- Job: a lever on each side of a delivery robot that carries a caster at one end and a drive wheel at the other. 6,000 a year.
- Datum: middle of its pivot; x across, y toward the wheel, z up.
- Pivot: 10 mm pin in two flanged bushes, 12 mm outside, flanges 1 mm thick, in a fork 36.8 mm wide. Swings 4 degrees each way.
- Caster: 60 mm square plate, top face at y -76, z 17; four M5 screws from below on a 44 mm square.
- Wheel: 17 mm axle along x at y 112, z 4.5, gripped over 40 mm. A cap above takes four M6 screws at x ±12, 15 either side of the axle.
- Link: 10 mm pin along x at y 112, z -21, carrying a roller 25 long. A 22 mm wide tongue reaches it from beyond the axle. Beside the lever, toward the robot's middle, the pin also carries a damper's eye.
- A 9.5 mm upright post passes at y 72; 26 mm springs and 18 mm buffers press there from above and below.
- Loads: tyre 175 N, 48 mm outboard; axle torque 9.4 N m; caster 125 N, up to tenfold in shocks; each spring 170 N at rest, up to 305 N in the swing; damper up to 250 N.

One lever has to hold a caster, an axle, a link and a spring seat in exact relation, so it is a die casting in A380. It is a channel open below, with a 3.5 mm roof, 3.1 on the slope between caster seat and pivot, and walls of 3.5 mm or more, so its inside draws straight down. The pivot's round bosses stand up to 0.9 mm proud of the walls below them, so the die needs a slide on each side to free them.

The caster's seat is a box 26 mm deep that runs into the pivot's walls over a knee of R16, because the caster's shocks bend this neck. Its four bosses are tapped M5 for 16 mm and cored from above.

The axle beds in a cast cradle of 17.1 mm. An arch in the end wall lets the tongue through, while the side walls keep their depth under the cap's screws. Bush seats and link eyes are reamed in one jig, which keeps pivot and link parallel. The post's hole is 13 mm, leaving 1.7 mm all round for the swing.

The shape is symmetrical about its middle plane, so one casting serves both sides. I estimate a peak near 140 MPa on a high strip, against a yield of 160. That must be tested.

The part in CadQuery (millimetres):

```python
"""Rocker."""

from math import radians, tan
import cadquery as cq

SIDES = (1, -1)  # the robot's left, then its right
CORNERS = [(a, b) for b in (-1, 1) for a in SIDES]
WHEEL_R = 82.5
AXLE_D = 17
ROCKER_ARM = 112
PIVOT_Z = 78
ROCKER_TOP = 10
ROCKER_W = 40
ROCKER_WALL = 3.5
ROCKER_BELLY, SEAT_DEPTH, ROCKER_DRAFT, POCKET_DRAFT = 20, 26, 1.5, 2.4  # depth of the walls under the pivot, and over the caster
PIN_D = 10
BUSH_D = 12
BOSS_D = 19
BOSS_HALF = 17
LINK_Z = 57
LINK_EYE = 23
ROLLER_L = 25
ROLLER_RUN = 12
TONGUE_WAY, CRADLE_PLAY = (13, -3, 5), 0.1  # the arch over the tongue: half width, height, radius; the axle beds on the floor of its cast cradle
CAP_SCREWS = [(a * 12, b * 15) for a, b in CORNERS]
STOP_ARM = 72
STOP_HOLE = 13
CASTER_Y = 188
CASTER_H = 95
CASTER_PLATE = 60
CASTER_SCREWS = [(a * 22, b * 22) for a, b in CORNERS]
SEAT_AT, SEAT_Z = (0, ROCKER_ARM - CASTER_Y), CASTER_H - PIVOT_Z
EYE_Z = LINK_Z - PIVOT_Z
KEEL_Z, TONGUE_END = EYE_Z - LINK_EYE / 2, ROCKER_ARM + (ROLLER_RUN + LINK_EYE) / 2
EYE_HALF = ROCKER_W / 2 - LINK_EYE / 2 * tan(radians(ROCKER_DRAFT))
SEAT_HALF = CASTER_PLATE / 2 + 1.5
SEAT_END = SEAT_AT[1] - SEAT_HALF
SEAT_THREAD, SEAT_CORE_D = 16, 7  # the caster's bosses are tapped so deep, and cored from above
SEAT_PLAN = [(SEAT_HALF, SEAT_END, 9), (SEAT_HALF, -53, 8), (BOSS_HALF - 0.3, -18, 20), (BOSS_HALF - 0.3, 24, 30)]
SEAT_BACK = [(SEAT_END - 60, SEAT_Z + SEAT_DEPTH, 0), (-32, SEAT_Z + SEAT_DEPTH, 12), (-6, ROCKER_TOP, 12)]
SEAT_BELLY = [(SEAT_END - 60, SEAT_Z, 0), (-38, SEAT_Z, 16), (-10, -ROCKER_BELLY, 10)]
FRONT_ROCKER = (SEAT_PLAN + [(ROCKER_W / 2, 52, 30), (ROCKER_W / 2, ROCKER_ARM + 23.5, 7)],
                SEAT_BACK + [(ROCKER_ARM + 30, ROCKER_TOP, 0)],
                SEAT_BELLY + [(ROCKER_ARM - 28, -ROCKER_BELLY, 12), (ROCKER_ARM - 12, KEEL_Z, 10), (ROCKER_ARM + 4, KEEL_Z, 20), (ROCKER_ARM + 30, KEEL_Z + 5, 0)])


def rounded(corners):
    """A sketch through corners (a, b) or (a, b, radius)."""
    outline = cq.Sketch().face(cq.Wire.makePolygon([cq.Vector(c[0], c[1], 0) for c in corners], close=True))
    for a, b, *radius in corners:
        if any(radius):
            corner = cq.selectors.NearestToPointSelector((a, b, 0))
            outline = outline.reset().vertices(corner).fillet(radius[0])
    return outline.reset()


def across(corners, width=600):
    """A side view, (y, z, radius), drawn out along x."""
    return cq.Workplane("YZ", origin=(-width / 2, 0, 0)).placeSketch(rounded(corners)).extrude(width)


def drafted(width, length, radius, start, end, draft):
    """A round-cornered block that has its sizes at height start and narrows by the draft toward height end."""
    more = -(end - start) * tan(radians(draft))
    outline = cq.Sketch().rect(width + 2 * more, length + 2 * more)
    if radius:
        outline = outline.vertices().fillet(radius + more).reset()
    top = cq.Plane(origin=(0, 0, end), xDir=(1, 0, 0), normal=(0, 0, -1))
    return cq.Workplane(top).placeSketch(outline).extrude(end - start, taper=-draft)


def turned(*profile):
    """A body of revolution about z through (radius, z)."""
    return cq.Workplane("XZ").polyline(profile).close().revolve(360, (0, 0), (0, 1))


def peg(d, start, end, draft=0.0):
    """A round boss or core pin along z that has diameter d at height start and narrows by the draft toward height end."""
    return turned((0, start), (d / 2, start), (d / 2 - abs(end - start) * tan(radians(draft)), end), (0, end))


def around(places, pattern):
    return [(x + a, y + b) for x, y in places for a, b in pattern]


def rocker_body(lines, wall=0.0):
    """A rocker's outside, or the room so far inside it, which is open below. Both narrow upward from the parting along the belly."""
    side, back, belly = lines
    slope = tan(radians(POCKET_DRAFT if wall else ROCKER_DRAFT))
    plans = []
    for z in (KEEL_Z - 1, SEAT_Z + SEAT_DEPTH + 1):
        inset = wall + (z - KEEL_Z) * slope
        half = [(x - inset, min(max(y, side[0][1] + inset), side[-1][1] - inset), r and r - wall) for x, y, r in side]
        plan = rounded(half + [(-x, *rest) for x, *rest in half[::-1]])
        plans.append(plan.moved(cq.Location((0, 0, z))))
    roof = [(y - wall / 3, z - wall, r) for y, z, r in back]
    floor = [(roof[k][0], KEEL_Z - 2) for k in (-1, 0)] if wall else belly[::-1]
    return cq.Workplane("XY").placeSketch(*plans).loft(ruled=True).intersect(across(roof + floor))


def trough(y, z, radius, top, width, flare=4):
    """A round-bottomed groove along x that widens up to the height top."""
    spread = (top - z) * tan(radians(flare))
    return (
        cq.Workplane("YZ", origin=(-width / 2, 0, 0))
        .moveTo(y - radius, z)
        .threePointArc((y, z - radius), (y + radius, z))
        .lineTo(y + radius + spread, top)
        .lineTo(y - radius - spread, top)
        .close()
        .extrude(width)
    )


def axle_cradle(wall=0.0):
    return trough(ROCKER_ARM, WHEEL_R - PIVOT_Z + CRADLE_PLAY / 2, (AXLE_D + CRADLE_PLAY) / 2 + wall, ROCKER_TOP, ROCKER_W + 2)


def tongue_way():
    """The tongue reaches the roller through this arch in the end wall. The side walls keep their depth under the axle cap's screws."""
    half, top, radius = TONGUE_WAY
    side = [(half + 1, KEEL_Z - 1), (half, top, radius)]
    arch = rounded(side + [(-x, *rest) for x, *rest in side[::-1]])
    return cq.Workplane("XZ", origin=(0, TONGUE_END, 0)).placeSketch(arch).extrude(-10)


def stop_hole():
    return peg(STOP_HOLE, ROCKER_TOP - ROCKER_WALL, ROCKER_TOP, -6).translate((0, STOP_ARM, 0))


def rocker_pocket(lines):
    """The room in a rocker, less the pivot's tube, the caster's bosses and a rib on each side of the pivot."""
    roof = SEAT_Z + SEAT_DEPTH
    pocket = (
        rocker_body(lines, ROCKER_WALL)
        .cut(trough(0, 0, BOSS_D / 2, roof, ROCKER_W))
        .cut(drafted(ROCKER_W, 2.4, 0, 2 - ROCKER_BELLY, ROCKER_TOP, -2).translate((0, 48, 0)))
        .cut(drafted(2 * SEAT_HALF, 2.6, 0, SEAT_Z, roof, -3).translate((*SEAT_AT, 0)))
    )
    for x, y in around([SEAT_AT], CASTER_SCREWS):
        pocket = pocket.cut(peg(11, SEAT_Z, roof, -3).translate((x, y, 0)))
    return pocket


def on_flanks(tool, half, y=0, z=0):
    """The tool on each side of a rocker, where its z points outward."""
    places = [cq.Location((s * half, y, z), (0, s * 90, 0)) for s in SIDES]
    return cq.Workplane("XY").newObject([tool.val().moved(place) for place in places])


def countersunk(d, depth):
    """A drill along z with a 90 degree countersink, 0.5 wider all round at height 0."""
    return turned((0, -depth), (d / 2, -depth), (d / 2, -0.5), (d / 2 + 0.5, 0), (d / 2 + 0.5, 1), (0, 1))


def rocker_shell(lines, pocket):
    shell = rocker_body(lines).union(on_flanks(peg(BOSS_D, 0, -2, -3), BOSS_HALF)).cut(pocket)
    for x, y in around([SEAT_AT], CASTER_SCREWS):
        shell = shell.cut(peg(SEAT_CORE_D, SEAT_Z + SEAT_THREAD, SEAT_Z + SEAT_DEPTH, -3).translate((x, y, 0)))
    return shell


def rocker_casting():
    pocket = rocker_pocket(FRONT_ROCKER).cut(axle_cradle(ROCKER_WALL))
    for x, y in around([(0, ROCKER_ARM)], CAP_SCREWS):
        pocket = pocket.cut(peg(11, -3, ROCKER_TOP, -3).translate((x, y, 0)))
    for s in SIDES:  # cheeks of the link pin
        cheek = drafted(ROCKER_W - ROLLER_L - 2.6, 18, 2, KEEL_Z - 1, 0, -2)
        pocket = pocket.cut(cheek.translate((s * ROCKER_W / 2, ROCKER_ARM, 0)))
    return rocker_shell(FRONT_ROCKER, pocket).cut(axle_cradle()).cut(stop_hole()).cut(tongue_way())


def bored(casting):
    """A rocker with its bush seat reamed and its caster's holes tapped."""
    taps = cq.Workplane("XY").pushPoints(around([SEAT_AT], CASTER_SCREWS)).circle(2.5).extrude(SEAT_Z + SEAT_DEPTH)
    return casting.cut(on_flanks(countersunk(BUSH_D, BOSS_HALF), BOSS_HALF)).cut(taps)


cap_holes = (
    cq.Workplane("XY", origin=(0, 0, -ROCKER_TOP))
    .pushPoints(around([(0, ROCKER_ARM)], CAP_SCREWS))
    .circle(3)
    .extrude(2 * ROCKER_TOP)
)
rocker = (
    bored(rocker_casting())
    .cut(cap_holes)
    .cut(on_flanks(countersunk(PIN_D, EYE_HALF), EYE_HALF, ROCKER_ARM, EYE_Z))
)

result = rocker
```
